The driver of our forklift needs a footwell floor, which is fitted after the frame is painted. x runs forward from the drive axle, y to the left.

It rests at one level on two upright plates, 20 thick, centred on y ±190 from x −400 to 10, on a cross wall from x −440 to −400, and on the cowl's two cheek plates, 8 thick, centred on y ±342 from x −400 to −215. M8 threads wait in the uprights at x −380 and −30.

Around it:
- hood flanks at y ±383; the hood's front panel lands on the floor at x −541
- cowl at x 15
- tilt cylinders, 90 thick, rising at y ±290 ahead of x −250
- hoses and cables going up just behind the cowl, x −30 to 0, y ±90
- throttle pedal on top: M6 threads from below at x −325 and −170, y −150; its lead at x −225, y −138

Load: 1,100 N on one foot. Wet boots. 150 a year.

The supports are level, so a flat plate on four screws is enough. It is S235, 5 thick, laser cut and painted.

Wet boots slip on smooth paint, so the top gets a gritted anti-slip coat over it, from x −530 to the front edge. The strip behind that stays plain, for the hood's front panel to stand on. The coat is masked under the pedal and the screw heads, so that they clamp on plain paint.

The outer corners have the cheek plates under them, so the worst step is midway between the uprights, just behind the notch in the front edge. The clear span there is 360. With the foot 50 in from the notch, counting a strip 150 wide and no help from the cross wall: 1,100 × 360 / 4 = 99,000 Nmm, over 150 × 5² / 6 = 625 mm³, gives 158 MPa, two thirds of the yield strength.

Behind x −255 the plate is 764 wide and leaves 1 to each hood flank. Ahead of that it narrows to 472, which clears the tilt cylinders by 9. It runs back to x −556, so that the hood's front panel stands on it. A notch 190 × 55 in the front edge lets hoses and cables pass.

Holes of 9 suit the M8 screws. The pedal has two 6.6 holes and a 20 hole for its lead.

The model, in OpenSCAD:

```openscad
// Floor plate. Its top gets a gritted anti-slip coat from x -530 to the front edge, masked under the pedal and the screw heads.

$fn = 96;

SIDES = [-1, 1];
FLOOR_T = 5;
HORN_Y = 180;
HORN_T = 20;
HOOD_Y = 386;
HOOD_T = 3;
HOOD_FRONT = [-506, -541];
FLOOR_SCREW_X = [-380, -30];
COWL_T = 5;
COWL_FOOT = [20, 850];
COWL_NOTCH = [236, 175];
PEDAL_X = -290;
PEDAL_Y = -150;
PEDAL_SCREWS = [-35, 120];

half = HOOD_Y - HOOD_T - 1;
nose = COWL_FOOT[0] - COWL_T - 1;
back = HOOD_FRONT[1] - 15;
shoulder = -255;
shoulder_r = 8;
neck_r = 15;
slot_half = 95;
slot_depth = 55;
slot_r = 10;
eps = 0.1;


// Wide part of the plate, rounded at its shoulders.
module wide_part() {
    hull() {
        translate([back, -half])
            square([shoulder - shoulder_r - back, 2 * half]);
        for (s = SIDES)
            translate([shoulder - shoulder_r, s * (half - shoulder_r)])
                circle(shoulder_r);
    }
}

// Narrow part towards the nose, with filleted inner corners at the shoulders.
module narrow_part() {
    translate([shoulder - 1, -COWL_NOTCH[0]])
        square([nose - shoulder + 1, 2 * COWL_NOTCH[0]]);
    for (m = [0, 1])
        mirror([0, m])
            translate([shoulder, COWL_NOTCH[0]])
                difference() {
                    translate([-1, -1])
                        square(neck_r + 1);
                    translate([neck_r, neck_r])
                        circle(neck_r);
                }
}

// Slot open to the front edge.
module front_slot() {
    hull() {
        for (s = SIDES)
            translate([nose - slot_depth + slot_r, s * (slot_half - slot_r)])
                circle(slot_r);
        translate([nose - slot_r, -slot_half])
            square([slot_r + 1, 2 * slot_half]);
    }
}

module outline() {
    difference() {
        union() {
            wide_part();
            narrow_part();
        }
        front_slot();
    }
}

// Hole through the floor at (x, y).
module hole(diameter, x, y) {
    translate([x, y, -eps])
        cylinder(d = diameter, h = FLOOR_T + 2 * eps);
}

difference() {
    linear_extrude(FLOOR_T)
        outline();
    for (x = FLOOR_SCREW_X, s = SIDES)
        hole(9, x, s * (HORN_Y + HORN_T / 2));
    for (dx = PEDAL_SCREWS)
        hole(6.6, PEDAL_X + dx, PEDAL_Y);
    hole(20, PEDAL_X + 65, PEDAL_Y + 12);
}
```
